This duct wall separates a fan and four heater trays from the switchgear beside them. Positions in mm: distance from the outlet end, height from the middle.

- Duct: 1,196 long, 780 high inside; floor and top reach 20 beyond the wall's inner face.
- Tray centres: 315, at ±95 and ±285. Terminals within 420 x 152 stick out through the wall. An end plate, 440 wide, from 88.5 below centre to 84.5 above, stops 1 inside it. Runners end on the wall, 89 to 100 below centre.
- Between the fan's bulkhead (715) and the trays (535), bleed 0.1 to 0.2 m³/s of cold air at 200 Pa. No opening there may admit a 12 mm finger.
- M10 thermostats: 50, at each tray's height.
- M10 pressure tap: (1,090, 120). M20 cable gland: (1,120, -305). Grommet for a 16 hole: (1,134, 170). Pressure switch, two 4.8 tapping screws: (1,125, 260) and (1,125, 360).
- Air to 140 °C; 200 a year.

Most of this wall's work is in its openings, so it is laser cut flat from 1.2 mm galvanised sheet and then folded. The 20 mm flanges at top and bottom turn outward, where floor and top are spot welded on.

Four windows of 432 x 164 mm pass the heaters' terminals with 6 mm to spare. They are smaller than the trays' end plates, which overlap them on all sides and keep most of the hot air in. The strips between windows are 26 mm high and hold the runners' ends.

Cold air leaves by 18 slots of 80 x 10 mm, centred 650 mm from the outlet end, after the fan but before any heater. They have 0.014 m² in all; at 200 Pa that passes about 0.014 x 0.6 x 19 m/s = 0.16 m³/s, still to be tested. A 12 mm finger cannot enter a 10 mm slot.

The device holes are cut in the same run: 10.5 mm for M10, 20.3 for the gland, 16 for the grommet and 3.8 mm pilots for the tapping screws.

CAD program (build123d, mm):

```python
"""Duct back. The origin is the middle of the outer face: x runs from the outlet end, at x = -598, toward the fan; y is up and z outward.
Places given to wall() are in the cabinet's axes, where the outlet end is at x = 600 and the fan lies toward -x."""

import math
from build123d import *

THIN = 1.2
CLEARANCE = {3: 3.2, 4: 4.5, 5: 5.5, 6: 7, 8: 9, 10: 10.5, 12: 13.5, 16: 17, 22: 22.5}
TAPPING_PILOT = {4.2: 3.3, 4.8: 3.8}
SMALL_GROMMET = (16, 12, 21)
GLAND_HOLE = 20.3
LENGTH = 1200
HEIGHT = 1070
CASTOR_HEIGHT, PAD = 157, 6
MID = CASTOR_HEIGHT + PAD + HEIGHT / 2
AIR_Y = -140
DUCT_L, DUCT_W, DUCT_H, DUCT_FLANGE = 1196, 720, 780, 20
DUCT_X = (LENGTH - DUCT_L) / 2
NIPPLE_PITCH = 18
NIPPLE_Z = 16
THROAT_TAP_Z, THROAT_TAP_R, THROAT_TAP_TURN = 270, 340, 150
BLEED_X, BLEED_SLOT, BLEED_PITCH, BLEED_COUNT = -50, (80, 10), 30, 18
TRAY_X, TRAY_PITCH, TRAY_COUNT = 285, 190, 4
REAR_WINDOW = (432, 164)


def wall(x, y, v, turn):
    """An upright face; turn 0 looks toward -y, 90 toward +x."""
    return Pos(x, y, MID + v) * Rot(0, 0, turn) * Rot(90, 0, 0)


def on(frames, *places):
    """Each place (a point or a location) on each frame."""
    return [frame * (place if isinstance(place, Location) else Pos(*place)) for frame in frames for place in places]


def within(frame, places):
    return [frame.inverse() * place for place in places]


def grid(across, up, columns=2, rows=2):
    return [((i - (columns - 1) / 2) * across, (j - (rows - 1) / 2) * up) for j in range(rows) for i in range(columns)]


DUCT_BACK_Y = AIR_Y + DUCT_W / 2 + THIN
DUCT_BACK = wall(DUCT_X, DUCT_BACK_Y, 0, 180)
FAN_GLAND = wall(-520, DUCT_BACK_Y, -305, 180)
AIR_SWITCH, AIR_SWITCH_HOLES = wall(-525, DUCT_BACK_Y, 310, 180), grid(0, 100, 1, 2)
AIR_NIPPLES = [Pos(u, 0, NIPPLE_Z) * Rot(90, 0, 0) for u, v in grid(NIPPLE_PITCH, 0, 2, 1)]  # high side, low side
THROAT_TAP = Rot(0, 0, THROAT_TAP_TURN) * Pos(THROAT_TAP_R, 0, THROAT_TAP_Z)
PRESSURE_TAP = wall(-490, DUCT_BACK_Y, 120, 180) * Rot(0, 0, 90)  # before the fan, and beside the switchgear plate
HOSE_GROMMET = wall((AIR_SWITCH * AIR_NIPPLES[1]).position.X, DUCT_BACK_Y, THROAT_TAP.position.Y, 180)
TRAY_V = [v for u, v in grid(0, TRAY_PITCH, 1, TRAY_COUNT)]
EXHAUST_PROBES = [wall(550, DUCT_BACK_Y, v, 180) for v in TRAY_V]  # one in the wake of each tray
DOWN = (Align.CENTER, Align.CENTER, Align.MAX)


def folded(points, t, plane):
    """The section of a sheet whose middle line runs through the points; each inside radius is one thickness."""
    line = [Vector(*point) for point in points]
    ways = [(b - a).normalized() for a, b in zip(line, line[1:])]
    lefts = [Vector(-way.Y, way.X) for way in (ways[0], *ways, ways[-1])]
    mitres = [(a + b) * (t / 2 / (1 + a.dot(b))) for a, b in zip(lefts, lefts[1:])]
    with BuildSketch(plane) as section:
        Polygon(*[p - m for p, m in zip(line, mitres)], *[p + m for p, m in zip(line, mitres)][::-1], align=None)
        for k in range(1, len(line) - 1):
            inward = mitres[k] * math.copysign(1, ways[k - 1].cross(ways[k]).Z)
            fillet(section.vertices().sort_by_distance(line[k] + inward)[0], t)
            fillet(section.vertices().sort_by_distance(line[k] - inward)[0], 2 * t)
    return section.sketch


def flange(start, end, t, height, way=-1):
    """A square fold on the edge of a sheet that lies under z = 0, left of the line from start to end. The height is outside; way 1 folds it up."""
    along = Vector(*end) - Vector(*start)
    plane = Plane(start, x_dir=(along.Y, -along.X, 0), z_dir=-along)
    tip = height - t if way > 0 else -height
    with BuildPart() as piece:
        extrude(folded([(-t, -t / 2), (1.5 * t, -t / 2), (1.5 * t, tip)], t, plane), amount=along.length, dir=along.normalized())
    return piece.part


def pan(width, height, t, depth=0, sides="", way=-1):
    """A sheet of those outside sizes under z = 0, folded at the sides named: Left, Right, Top, Bottom."""
    left, right = -width / 2 + 2 * t * ("L" in sides), width / 2 - 2 * t * ("R" in sides)
    bottom, top = -height / 2 + 2 * t * ("B" in sides), height / 2 - 2 * t * ("T" in sides)
    corners = [(left, bottom), (right, bottom), (right, top), (left, top)]
    with BuildPart() as piece:
        with BuildSketch():
            Polygon(*corners, align=None)
        extrude(amount=-t)
        for side, start, end in zip("BRTL", corners, corners[1:] + corners[:1]):
            if side in sides:
                add(flange(start, end, t, depth, way))
    return piece.part


def duct_wall(tray_u, window):
    with BuildPart() as piece:
        add(pan(DUCT_L, DUCT_H, THIN, DUCT_FLANGE, "TB", 1))
        with Locations(*[(tray_u, v) for v in TRAY_V]):
            Box(*window, THIN, align=DOWN, mode=Mode.SUBTRACT)
    return piece.part


with BuildPart() as piece:
    add(duct_wall(DUCT_X - TRAY_X, REAR_WINDOW))
    with Locations(*within(DUCT_BACK, [PRESSURE_TAP, *EXHAUST_PROBES])):
        Hole(CLEARANCE[10] / 2)
    with Locations(*within(DUCT_BACK, [FAN_GLAND])):
        Hole(GLAND_HOLE / 2)  # gland hole M20
    with Locations(*within(DUCT_BACK, [HOSE_GROMMET])):
        Hole(SMALL_GROMMET[0] / 2)
    with Locations(*within(DUCT_BACK, on([AIR_SWITCH], *AIR_SWITCH_HOLES))):
        Hole(TAPPING_PILOT[4.8] / 2)
    with BuildSketch():
        with Locations((DUCT_X - BLEED_X, 0)), GridLocations(0, BLEED_PITCH, 1, BLEED_COUNT):
            SlotOverall(*BLEED_SLOT)  # cold air from the fan flushes the cabinet
    extrude(amount=-THIN, mode=Mode.SUBTRACT)

result = piece.part
```
